An enter button on a cabinet controller starts service actions, and nobody should be able to press it by brushing past. I need the piece between the finger, or a screwdriver, and the switch.

Measure down from the controller's front face, on the axis of a 4.6 mm hole. The roof around the hole ends 2.5 mm down. The switch's plunger is 3.5 mm in diameter, its top is 4 mm down, and its axis is 2 mm to one side of the hole's. It moves 0.3 mm. Between its top and the roof, 5.5 mm is free all round the hole's axis. The switch's board can shift up or down by 0.2 mm on its pins, and this must never hold the switch pressed. The piece is laid in before the housing closes and must not fall out afterwards. Indoor use, 0 to 55 °C; 10,000 a year.

Because the plunger is off the hole's axis, a plain pin would miss most of it. The cap is a 4 mm pin on a 9 mm flange, moulded in one piece in flame-retardant polycarbonate. The plunger's far edge is 3.75 mm from the axis and the flange reaches 4.5 mm, so it covers the plunger fully. It is also too wide to leave through the 4.6 mm hole.

The cap is 3.2 mm tall, so its top stays 0.3 to 0.8 mm below the front face as it floats, or up to 1 mm if the board drops by 0.2 mm, where a brushing hand should pass over it.

The flange is 1 mm thick and has 0.5 mm free under the roof. If the board rises by 0.2 mm, 0.3 mm remains and the switch stays open.

A push on the pin lands 0.25 mm outside the plunger's edge, so the cap tips slightly until the flange's far rim meets the roof; then it drives the plunger. The pin's top edge is rounded by 0.4 mm.

The model, in FreeCAD:

```python
"""Button cap. Its flange is trapped under the roof and lies on the switch's plunger.

z = 0 is the flange's underside, 4 mm below the front face when the cap lies on the plunger; z runs up toward that face.
"""

import math

import FreeCAD as App
import Part
from FreeCAD import Vector

DRAFT = 0.6
DIAL_D = 4
CAP_H = 3.2
CAP_FLANGE = 9

top_r = DIAL_D / 2 - CAP_H * math.tan(math.radians(DRAFT))
cap = Part.makeCone(DIAL_D / 2, top_r, CAP_H)
top_edges = [e for e in cap.Edges if e.BoundBox.ZMin > CAP_H / 2]
cap = cap.makeFillet(0.4, top_edges)
flange = Part.makeCylinder(CAP_FLANGE / 2, 1)

result = cap.fuse(flange).removeSplitter()
Part.show(result)
```
